- Squeezes a slit shaft end onto a servo's plain 14 mm shaft; must hold at least 5.2 N m both ways, at up to 3,000 rpm.
- Datum: the inner end of the slit tail, z toward the motor.
- Tail: 17.98 outside, 14 bore, 9 long, with crossed slits 1 wide. It has one 2.3 radial hole at z 4.5.
- Room: a 50 mm bore round it, z -0.5 to 9.
- The fitter tightens it with a hexagon key, square to the shaft at z 4.5, on a line 14 mm off the axis.
- With no motor fitted it must not fall off or slide along the tail.
- Dry, closed space. 400 a year.

A ring with one slit and one cross screw clamps evenly enough and needs a key from one side only. It is turned from C45, 43 across and 9 wide, then drilled, notched and slit, and blackened.

The key's line puts an M5 x 20 screw 14 mm off the axis. Its head's seat lies 10.5 above the slit's middle. That leaves 4.9 mm of steel between notch and bore, so the lug doesn't simply bend over. The head's outer corner swings at a radius of 23.6, about 1.4 mm inside the 25 of the bore. At 8 N m on the screw I estimate a hold of about 15 N m, still to be tested.

Opposite the slit, a 2 mm hole takes a spring pin 14 long. It is tight in the ring and reaches 1.5 into the tail's hole, which keeps the ring in place and stops 0.5 short of the motor shaft.

The model, in CadQuery:

```python
"""Clamp ring. Squeezes the pinion's slit tail onto the motor shaft. A pin opposite the slit keeps it on the tail while its screw is slack."""

import cadquery as cq

EDGE = 0.4  # edge break, and the mouth of a hole
CLEARANCE = {3: 3.4, 4: 4.5, 5: 5.5, 8: 9.0}
TAIL_D = 18
CLAMP_D, CLAMP_WIDTH, CLAMP_SLIT = 43, 9, 1.5
CLAMP_SCREW, CLAMP_SCREW_AT = (5, 20), 14  # tightened to 8 N m
CLAMP_SEAT, CLAMP_NOTCH, CLAMP_NOTCH_R = 10.5, 8.5, 1  # the head's seat lies high, so that a thick neck joins its lug to the ring
CLAMP_PIN = (2, 14)

ring = (
    cq.Workplane("XY")
    .circle(CLAMP_D / 2)
    .circle(TAIL_D / 2)
    .extrude(CLAMP_WIDTH)
    .faces("|Z")
    .edges()
    .chamfer(EDGE)
)

slit = cq.Workplane("XY").box(CLAMP_D, CLAMP_SLIT, CLAMP_WIDTH, centered=(False, True, False))
notch = (
    cq.Workplane("XY")
    .box(CLAMP_D, CLAMP_D, CLAMP_WIDTH, centered=False)
    .edges("|Z")
    .fillet(CLAMP_NOTCH_R)
    .translate((CLAMP_NOTCH, CLAMP_SEAT, 0))
)

screw_axis = cq.Workplane("XZ", origin=(CLAMP_SCREW_AT, 0, CLAMP_WIDTH / 2))
thread = screw_axis.circle(CLAMP_SCREW[0] / 2).extrude(CLAMP_D / 2)
clearance = screw_axis.circle(CLEARANCE[CLAMP_SCREW[0]] / 2).extrude(-CLAMP_SEAT)

pin = (
    cq.Workplane("YZ", origin=(-CLAMP_D / 2, 0, CLAMP_WIDTH / 2))
    .circle(CLAMP_PIN[0] / 2)
    .extrude(CLAMP_PIN[1])
)

result = ring.cut(slit).cut(notch).cut(thread).cut(clearance).cut(pin)
```
